- Closes the window through which a fitter holds a robot's J4 drive belt and feels its tension.
- Window: 62 × 20 mm with rounded corners, in a machined face of an aluminium casting.
- Threads: two M4, 9 deep, on the window's long middle line, 40 mm either side of its middle.
- The face ends 16 mm from that line on one side.
- Dust and spatter outside, a running belt inside; IP54.
- Opened perhaps once a year, by hand tools. 400 robots a year, one each.

Two threads on one line mean that the cover must stay flat between them by its own stiffness. A 3 mm sheet of 5052 does that over 80 mm, and needs no rim or bend.

It is 92 × 30 mm. That laps the window by 5 mm along both sides and 15 mm at the ends, and stops just short of the face's near edge. The lap takes a bead of liquid sealant. For a joint opened once a year that is simpler than a gasket, which two screws would squeeze unevenly.

The holes are 4.5 for M4, with almost 4 mm of metal to the ends and nearly 7 to the window, so the bead can run inside the screws. Corners have a 6 mm radius. The blank comes from the laser finished but for its edges, which are deburred before paint.

CAD program (CadQuery, mm):

```python
"""Belt cover."""

import cadquery as cq

CLEAR = {3: 3.4, 4: 4.5, 5: 5.5, 6: 6.6, 8: 9, 16: 18}  # ISO 273 medium

BELT_COVER = (92, 30, 6, 3)
BELT_COVER_SPOTS = [(-40, 0), (40, 0)]

length, width, corner, thickness = BELT_COVER

result = (
    cq.Workplane("XY")
    .rect(length, width)
    .extrude(thickness)
    .edges("|Z")
    .fillet(corner)
    .faces(">Z")
    .workplane(origin=(0, 0, thickness))
    .pushPoints(BELT_COVER_SPOTS)
    .hole(CLEAR[4])
)
```
